When a skateboard's rider stops leaning, this piece pushes the steering back to centre. It sits on a 9.525 mm bolt between a rocking aluminium ring and a fixed steel cup, each with a seat 22.8 mm across; the cup is 3.5 deep with a 1.5 mm corner radius. From the ring's seat to the cup's floor is 9.2 mm as delivered, and the owner can close this to 8.5 for stiffer steering. The ring tilts by up to about 15 degrees, so one edge is squeezed far more than the other, thousands of times, outdoors. Each board has four, which makes 80,000 a year.

Natural rubber of 90 Shore A is stiff enough to hold a rider up in this small space and returns well after each lean. It is pressed in a heated two-plate mould.

The free height is 10 mm. In a gap of 9.2 that is 8% of squeeze, so the ring is held without slack; at 8.5 it is 15%.

A diameter of 22.5 drops into the 22.8 seats, and the seats' rims keep the ends from spreading. The 9.6 mm bore follows the bolt closely and keeps the piece centred. The outer edges are rounded by 1.5: they match the steel cup's corner, and leave no sharp lip there to be pinched and torn as the ring tilts.

The part in CadQuery (millimetres):

```python
"""Cushion."""

import cadquery as cq

CUSHION_D, CUSHION_BORE, CUSHION_H, CUSHION_R = 22.5, 9.6, 10, 1.5

result = (
    cq.Workplane("XY")
    .circle(CUSHION_D / 2)
    .extrude(CUSHION_H / 2, both=True)
    .edges("%CIRCLE")
    .fillet(CUSHION_R)
    .faces(">Z")
    .workplane(origin=(0, 0, 0))
    .hole(CUSHION_BORE)
)
```
